At the nose of a lens sits the ring that takes 43 mm x 0.75 filters and, below them, a trim ring 3.6 mm high on the same thread; 20,000 a year. Heights run forward from the barrel's front shoulder, which is 41.9 mm across and has three M1.6 tapped holes at 19 mm radius (90°, 215°, 325°) around a 34.95 mm nose; the ring must also keep the aperture ring, whose 42 mm bore ends at -0.15, from coming off, and fit inside that ring's 46.4 mm front opening up to 4.9. Expect a 100 N sideways shove at 7.8, and put an index mark at 90° where the user can see it.

The shove decides how the ring is held. Its 35 mm bore fits the nose and takes the 100 N directly. The tipping moment, 100 x 7.8 = 780 N mm, puts less than 20 N on the worst of three M1.6 screws. Their uneven spacing allows only one position, so the index dot always lands at 90°.

The ring is turned from 6061 tube, drilled and black anodised. At 46 mm outside it stands clear of the aperture ring's opening by 0.2 mm all round, and its rear face overlaps that ring's hub and traps it.

The screws sit on a 1.2 mm floor in a 41 mm recess, with their heads below the trim ring. A shoulder at 3.2 mm stops the trim ring. The M43 thread, with a relief behind it, runs to the front at 8.8 mm, which leaves 2 mm for a filter. The wall outside the thread is 1.5 mm.

CAD program (FreeCAD, mm):

```python
"""Filter ring."""

import math

import FreeCAD as App
import Part
from FreeCAD import Vector

RELIEF = 0.2
M16_CLEAR = 1.8
POINT = 0.3
INDEX = 90
DOT_D = 0.8
DOT_DEEP = 0.15
Z_INDEX_DOT = 46.5
Z_FILTER = 40.2
FILTER_D = 46
FILTER_THREAD = 43
Z_TOP = 49
TOP_CHAMFER = 0.2
Z_NAME = 43.4
FILTER_RELIEF_W = 1.3
NOSE_D = 35
NOSE_R, NOSE_SCREWS, NOSE_RECESS_D, Z_NOSE_SCREW = 19, (90, 215, 325), 41, 41.4  # uneven screws under the trim ring bring the index to 90°


def polar(r, angle):
    return r * math.cos(math.radians(angle)), r * math.sin(math.radians(angle))


def wall(d, *heights):
    return [(d / 2, z) for z in heights]


NOSE_HOLES = [polar(NOSE_R, angle) for angle in NOSE_SCREWS]
FILTER_RING = (
    wall(FILTER_D, Z_FILTER, Z_TOP - TOP_CHAMFER)
    + wall(FILTER_D - 2 * TOP_CHAMFER, Z_TOP)
    + wall(FILTER_THREAD, Z_TOP, Z_NAME + FILTER_RELIEF_W)
    + wall(FILTER_THREAD + RELIEF, Z_NAME + FILTER_RELIEF_W, Z_NAME)
    + wall(NOSE_RECESS_D, Z_NAME, Z_NOSE_SCREW)
    + wall(NOSE_D, Z_NOSE_SCREW, Z_FILTER)
)


def turned(profile):
    """The solid that a closed (r, z) profile sweeps about the z axis."""
    points = [Vector(r, 0, z) for r, z in profile]
    face = Part.Face(Part.makePolygon(points + points[:1]))
    return face.revolve(Vector(0, 0, 0), Vector(0, 0, 1), 360)


def drilled(d, deep):
    """What a drill takes away below z = 0."""
    return turned([(0, 0), (d / 2, 0), (d / 2, -deep), (0, -deep - POINT * d)])


def radial(angle, r, z):
    """A plane at radius r that faces outward, its y upward."""
    return App.Placement(
        Vector(*polar(r, angle), z),
        App.Rotation(
            Vector(*polar(1, angle + 90), 0),
            Vector(0, 0, 1),
            Vector(*polar(1, angle), 0),
            "ZXY",
        ),
    )


FILTER_DOT = radial(INDEX, FILTER_D / 2, Z_INDEX_DOT - Z_FILTER)

ring = turned([(r, z - Z_FILTER) for r, z in FILTER_RING])
holes = [
    Part.makeCylinder(M16_CLEAR / 2, Z_NOSE_SCREW - Z_FILTER, Vector(x, y, 0))
    for x, y in NOSE_HOLES
]
dot = drilled(DOT_D, DOT_DEEP)
dot.Placement = FILTER_DOT

result = ring.cut(holes).cut(dot)
Part.show(result)
```
